Each motor pod of a spraying drone shows a green light at its nose, to be seen at dusk. Please design the window over that light.

Datum is the front face of the lamp board, a 28 x 10 x 1 mm plate with three green LEDs, centred 6.5 mm below the pod's seam. The window sits in a notch in the pod's metal nose. The notch is 34 mm wide at the seam and narrows to 30 mm at its floor, 13 mm down, with 2.5 mm corners. A cover closes it above. At the seam the nose ends 6 mm in front of the board; below, it leans back by 8°.

Folded, the drone stands on metal toes beside the window that reach 9.5 mm in front of the board. The window must stay behind them. It meets gravel, rain and spray, and has to seal with silicone. Quantity: 1,800 a year.

Polycarbonate passes the light and takes knocks from gravel better than acrylic. At 1,800 a year a small injection mould pays for itself.

The lens is a shallow box, open at the back, that follows the notch 0.3 mm inside it: 33.4 mm wide at the top, 29.4 mm at the bottom and 12.4 mm high. The lamp board is to be bonded across its open back, so lens and lamp go into the pod as one unit. The silicone then has a full rim to seal against.

The 0.3 mm all round is for the cast notch and a film of silicone. In a lens of the notch's own size, the taper alone would leave a gap of 0.15 mm a side at most, too little for both.

The open back is 9.2 mm high and 29.7 mm wide just below its rounded top corners. A 28 x 10 mm board would bear on only 0.4 mm above and below and leave gaps of up to 0.9 mm at its sides. The lamp board's designer is therefore asked to cut it about 0.5 mm inside the lens's outline: 32.4 mm wide at the top, 28.4 mm at the bottom and 11.4 mm high, with 1.7 mm lower corners. Its centre stays 6.5 mm below the seam, and it lands on about 1 mm of rim.

The box is 6.5 mm deep. Its face stands 0.5 mm proud of the nose at the seam and 3 mm behind the toes, which take the ground contact. The face, top and floor are 1.6 mm thick, leaving 4.9 mm of depth for the LEDs. The sides run from 1.4 mm near the top to 1.8 mm at the bottom, which is even enough to mould.

The sides taper by 0.15 mm toward the front, so the part leaves a mould that is split at the rim. The front edge has a 0.8 mm chamfer.

The model, in CadQuery:

```python
"""Lamp lens."""

import cadquery as cq

LENS_W, LENS_H, LENS_DEPTH, LENS_WALL, LENS_DRAFT = 34, 13, 6.5, 1.6, 0.15  # width and height are the notch's
LENS_GAP = 0.3  # all round, for the cast notch and the silicone


def lens_section(x, grow=0, *blend):
    half, corner = LENS_W / 2 + grow, max([2.5 + grow, *blend])
    points = [(-half, grow), (-half + 2, -LENS_H - grow), (half - 2, -LENS_H - grow), (half, grow)]
    section = cq.Sketch().polygon([*points, points[0]]).vertices("<Y").fillet(corner).reset()
    if blend:
        section = section.vertices(">Y").fillet(blend[0]).reset()
    return section.moved(cq.Location(cq.Vector(0, 0, x)))


def lens_outside():
    return (
        cq.Workplane("YZ")
        .placeSketch(lens_section(0, -LENS_GAP), lens_section(LENS_DEPTH, -LENS_GAP - LENS_DRAFT))
        .loft(ruled=True)
        .edges(">X")
        .chamfer(0.8)
    )


def lens_room():
    return (
        cq.Workplane("YZ")
        .placeSketch(
            lens_section(0, -LENS_GAP - LENS_WALL, 1),
            lens_section(LENS_DEPTH - LENS_WALL, -LENS_GAP - LENS_WALL - LENS_DRAFT, 1),
        )
        .loft(ruled=True)
        .edges(">X")
        .fillet(LENS_WALL / 2)
    )


result = lens_outside().cut(lens_room())
```
